Cross beam of a laser cutter's gantry, 200 a year. It spans two uprights and guides the cutting carriage. Datum: the beam's centre; y to the rear, z up.
- Uprights: inner faces 1730 apart. Each has M8 holes at y ±30, z ±50, and takes 6 mm dowels at y ±33, z 0.
- Guide rail 1420 long on top, at z 60, y -18; 24 M5 screws at 60 pitch.
- End stops on top: M5 at 751 and 765 either side, y -27.
- Rear face at y 40: a shelf on M5 at x -660, -330, 50, 560, 690, z -13; drive plates on M6 at x ±760 and ±845, z -17 and 30.
- The head passes at y -42; stock passes below z -70.
- Load: 60 kg spread out, plus a 3 kg carriage that may change the sag by 0.02 mm at most.

The beam rides on a moving gantry, so it should be light, and it needs metal in odd places for threads. An extrusion gives both. About 350 m a year justifies a die, where it would not justify a mould. I choose 6063-T6, 80 x 120 mm, with 6 mm side walls.

The corners are solid, so the M8 end screws get 27 mm of thread. The top is 10 mm thick under the rail and 18 under the stops' screws. A web across the middle thickens at its ends, and there the dowel holes are reamed, 12 mm deep.

With a second moment of about 6.1 million mm⁴ the carriage's 29 N bends it 0.007 mm at mid-span. The steady 60 kg adds about 0.09 mm, which does not change as the carriage travels. An extrusion is not straight enough for a rail, so the top seat is skimmed and the ends are milled square to length.

The part in CadQuery (millimetres):

```python
"""Gantry beam."""

import cadquery as cq

X_STROKE = 650
X_OVERRUN = 10
X_RANGE = (-X_STROKE - X_OVERRUN, X_STROKE + X_OVERRUN)
PITCH = {3: 0.5, 4: 0.7, 5: 0.8, 6: 1, 8: 1.25, 10: 1.5, 16: 2}  # ISO 261, coarse
SIDES = (1, -1)  # right, left
RAIL_20 = (20, 17.5, 14.6, 60, 6, 9.5, 8.5)
GANTRY_Y = 1870
X_BUFFER = (15, 20, 4, 8)
BEAM_W, BEAM_H, BEAM_HALF, BEAM_TOP, BEAM_WALL = 80, 120, 865, 945, 6
BEAM_Z = BEAM_TOP - BEAM_H / 2
BEAM_PORTS, BEAM_DOWELS, DOWEL_SEAT, DOWEL_DEPTH = (60, 100), 33, 5.98, 12
BEAM_ROOMS = [  # half of each of the two voids
    [(22, 50), (22, 46), (26, 42), (34, 42), (34, 9), (27, 6), (24, 2)],
    [(24, -2), (27, -6), (34, -9), (34, -42), (26, -42), (22, -46), (22, -54)],
]
X_RAIL_L = 1420
X_RAIL_Y = 1852
CARRIAGE_HALF = 50
X_PLATE_SCREWS = [(x, z) for x in (760, 845) for z in (868, 915)]
X_STOP_X = X_RANGE[1] + CARRIAGE_HALF + X_BUFFER[1]
X_STOP_Y = 1843
X_STOP_SCREWS = (21, 35)
SHELF_SCREW_Z = 872
SHELF_SCREW_XS = (-660, -330, 50, 560, 690)


def corners(a, b):
    return [(i * a / 2, j * b / 2) for i in SIDES for j in SIDES]


def symmetric(half):
    return [*half, *[(-u, v) for u, v in half[::-1]]]


def holes(plane, origin, d, points, depth):
    """Cutters for blind holes, sunk against the normal of the plane."""
    return cq.Workplane(plane, origin=origin).pushPoints(points).circle(d / 2).extrude(-depth)


def tapped(plane, origin, d, points, depth):
    """Blind threads, drilled three pitches deeper."""
    drill = round(d - PITCH[d] + 0.01, 1)
    return holes(plane, origin, d, points, depth).union(
        holes(plane, origin, drill, points, depth + 3 * PITCH[d])
    )


def rail_holes(rail, length):
    count = int((length - 14) // rail[3]) + 1
    return [(k - (count - 1) / 2) * rail[3] for k in range(count)]


def beam_section():
    """Outline and voids of the extrusion, as y and z."""
    w, h = BEAM_W / 2, BEAM_H / 2
    return symmetric([(w - 2, -h), (w, 2 - h), (w, h)]), [symmetric(room) for room in BEAM_ROOMS]


top = (0, 0, BEAM_H / 2)
back = (0, BEAM_W / 2, 0)
end = (BEAM_HALF, 0, 0)

rim, rooms = beam_section()
section = cq.Workplane("YZ", origin=(-BEAM_HALF, 0, 0)).polyline(rim).close()
for room in rooms:
    section = section.polyline(room).close()
beam = section.extrude(2 * BEAM_HALF)

rail_screws = [(x, X_RAIL_Y - GANTRY_Y) for x in rail_holes(RAIL_20, X_RAIL_L)]
stop_screws = [(s * (X_STOP_X + d), X_STOP_Y - GANTRY_Y) for s in SIDES for d in X_STOP_SCREWS]
beam = beam.cut(holes("XY", top, 5, rail_screws, 10))
beam = beam.cut(tapped("XY", top, 5, stop_screws, 9))

# on the back, points are z and x
shelf_screws = [(SHELF_SCREW_Z - BEAM_Z, x) for x in SHELF_SCREW_XS]
plate_screws = [(z - BEAM_Z, s * x) for s in SIDES for x, z in X_PLATE_SCREWS]
beam = beam.cut(holes("ZX", back, 5, shelf_screws, BEAM_WALL))
beam = beam.cut(holes("ZX", back, 6, plate_screws, BEAM_WALL))

end_holes = tapped("YZ", end, 8, corners(*BEAM_PORTS), 27).union(
    holes("YZ", end, DOWEL_SEAT, [(s * BEAM_DOWELS, 0) for s in SIDES], DOWEL_DEPTH)
)
for s in SIDES:
    point = cq.Solid.makeCone(
        2.9, 0, 1.7,
        pnt=cq.Vector(BEAM_HALF - DOWEL_DEPTH, s * BEAM_DOWELS, 0),
        dir=cq.Vector(-1, 0, 0),
    )  # the drill's point
    end_holes = end_holes.union(cq.Workplane(obj=point))
beam = beam.cut(end_holes).cut(end_holes.mirror("YZ"))

result = beam
```
